Nine free rollers form the tread of an 80 mm wheel, and one of these plates on each side holds their ends. Taking the axle and the wheel's mid-plane as datum, the roller axes pass 32.25 mm from the axle, 40° apart and tilted 45° to it, and seen from outside the near end lies anticlockwise of the roller's middle. Each roller ends in a collar 20.65 mm from its middle, clamped by an M2.5 screw. The hub offers a flat face at 17.5 mm, a 27 mm pilot with a notch 5 mm wide and 1.5 mm deep midway between two rollers, and six M4 threads on a 36 mm circle, one in line with the notch. A roller can push 10 N along its axis; everything must stay inside the tread, and 40 plates are needed a year.

Nine slanted seats could be milled from a thick disc, but most of it would become chips. I cut a star from 1.5 mm 5052 aluminium and bend nine tabs by 45°, so that each stands square to its roller.

Each tab is 7 mm wide with a 2.7 mm hole and a round end. The end stays about 0.8 mm inside the tread circle; a wider tab would use that up.

The hole lies 5.6 mm from the start of the bend. If one tab took the whole 10 N, it would see 56 N mm, or about 21 MPa.

A relief beside each root lets the tab bend without tearing its neighbour. The inner corners are rounded.

The bore is 27.3 mm and drops over the pilot. A tongue 4.8 mm wide enters the notch, so the tabs cannot be fitted out of line with those on the far side. Six 4.5 mm holes take the hub screws.

The model, in CadQuery:

```python
"""Right-hand plate. The origin lies on the axle, in the plate's outer face, 19 mm from the wheel's mid-plane; +z points toward that plane."""

import math
import cadquery as cq

WHEEL_D = 80
M25_HOLE = 2.7
M4_HOLE = 4.5
ROLLERS, ROLLER_ANGLE, FIRST_ROLLER = 9, 45, 20
ROLLER_D = 15.5
TYRE_L = 39
TAB_W = 7
ROLLER_R = (WHEEL_D - ROLLER_D) / 2
CORE_L = TYRE_L
BUSH_RIM = 0.5
END_PLAY = 0.3
COLLAR_T = 0.5
SLEEVE_L = CORE_L / 2 + BUSH_RIM + END_PLAY / 2
HUB_W = 35
HUB_PCD = 36
HUB_SCREWS = 6
HUB_PILOT_D = 27
HUB_RECESS_D = 24
KEY_W, KEY_PLAY = 5, 0.2  # a notch in each pilot clocks the side plates to each other
PLATE_T, PLATE_BEND_R, PLATE_PILOT_PLAY = 1.5, 1.5, 0.3
WHEEL_HALF = HUB_W / 2 + PLATE_T
TAB_OUT = SLEEVE_L + COLLAR_T + PLATE_T  # from a roller's middle to the outside of its tab
TAB_SET = (PLATE_BEND_R + PLATE_T) * math.tan(math.radians(ROLLER_ANGLE / 2))
TAB_ROOT = TAB_OUT * math.sqrt(2) - WHEEL_HALF - TAB_SET  # where a tab's bend starts
TAB_REACH = WHEEL_HALF * math.sqrt(2) - TAB_OUT - TAB_SET  # from the bend's end to the hole


def roller_angles():
    return [FIRST_ROLLER + k * 360 / ROLLERS for k in range(ROLLERS)]


def plate_star(hand):
    """A side plate without its tabs: nine teeth, each with a relief beside the root of its tab."""
    outer, inner = ROLLER_R + TAB_W / 2, ROLLER_R - TAB_W / 2
    back, pitch = inner - PLATE_T, math.radians(360 / ROLLERS)
    crest = (outer - back * math.cos(pitch)) / math.sin(pitch)  # where the next tooth's back meets its crest
    tooth = [(outer, TAB_ROOT), (inner, TAB_ROOT), (inner, TAB_ROOT - PLATE_T), (back, TAB_ROOT - PLATE_T), (back, crest)]
    corners = []
    for a in map(math.radians, roller_angles()):
        for u, v in tooth:
            corners.append((u * math.cos(a) - v * math.sin(a), -hand * (u * math.sin(a) + v * math.cos(a))))
    relief_r = math.hypot(inner, TAB_ROOT) - 0.1
    # the tongue that enters the pilot's notch
    tongue = (
        cq.Workplane("XY", origin=(HUB_PILOT_D / 2, 0, 0))
        .box(HUB_PILOT_D - HUB_RECESS_D, KEY_W - KEY_PLAY, PLATE_T, centered=(True, True, False))
        .edges("|Z")
        .fillet(0.5)
    )
    return (
        cq.Workplane("XY")
        .polyline(corners)
        .close()
        .extrude(PLATE_T)
        .edges("|Z")
        .filter(lambda e: math.hypot(e.Center().x, e.Center().y) < relief_r)
        .fillet(0.6)
        .moveTo(0, 0)
        .circle((HUB_PILOT_D + PLATE_PILOT_PLAY) / 2)
        .cutBlind(PLATE_T)
        .union(tongue)
        .polarArray(HUB_PCD / 2, 0, 360, HUB_SCREWS)
        .circle(M4_HOLE / 2)
        .cutBlind(PLATE_T)
    )


def tab_bend(hand):
    """A bend that starts at the tab's root with its outside on the plate's outer face, and curls toward +z."""
    outer_r = PLATE_BEND_R + PLATE_T

    def on_arc(radius, angle):
        a = math.radians(angle)
        return (radius * math.sin(a), outer_r - radius * math.cos(a))

    root = cq.Plane(origin=(ROLLER_R, -hand * TAB_ROOT, 0), xDir=(0, -hand, 0), normal=(-hand, 0, 0))
    return (
        cq.Workplane(root)
        .moveTo(0, 0)
        .threePointArc(on_arc(outer_r, ROLLER_ANGLE / 2), on_arc(outer_r, ROLLER_ANGLE))
        .lineTo(*on_arc(PLATE_BEND_R, ROLLER_ANGLE))
        .threePointArc(on_arc(PLATE_BEND_R, ROLLER_ANGLE / 2), (0, PLATE_T))
        .close()
        .extrude(TAB_W / 2, both=True)
    )


def plate_tab(hand):
    """From the end of the bend, along the lean of the roller."""
    lean = math.radians(ROLLER_ANGLE)
    along = cq.Vector(0, -hand * math.cos(lean), math.sin(lean))
    start = cq.Vector(ROLLER_R, -hand * (TAB_ROOT + TAB_SET), 0) + along * TAB_SET
    outline = (
        cq.Sketch()
        .push([(TAB_REACH / 2, 0)])
        .rect(TAB_REACH, TAB_W)
        .reset()
        .push([(TAB_REACH, 0)])
        .circle(TAB_W / 2)
        .circle(M25_HOLE / 2, mode="s")
        .reset()
        .clean()
    )
    outside = cq.Plane(origin=start, xDir=along, normal=along.cross(cq.Vector(hand, 0, 0)))
    return cq.Workplane(outside).placeSketch(outline).extrude(PLATE_T)


hand = 1

plate = plate_star(hand)
bend, tab = tab_bend(hand), plate_tab(hand)
for a in roller_angles():
    plate = plate.union(bend.rotate((0, 0, 0), (0, 0, 1), a))
    plate = plate.union(tab.rotate((0, 0, 0), (0, 0, 1), a))

result = plate
```
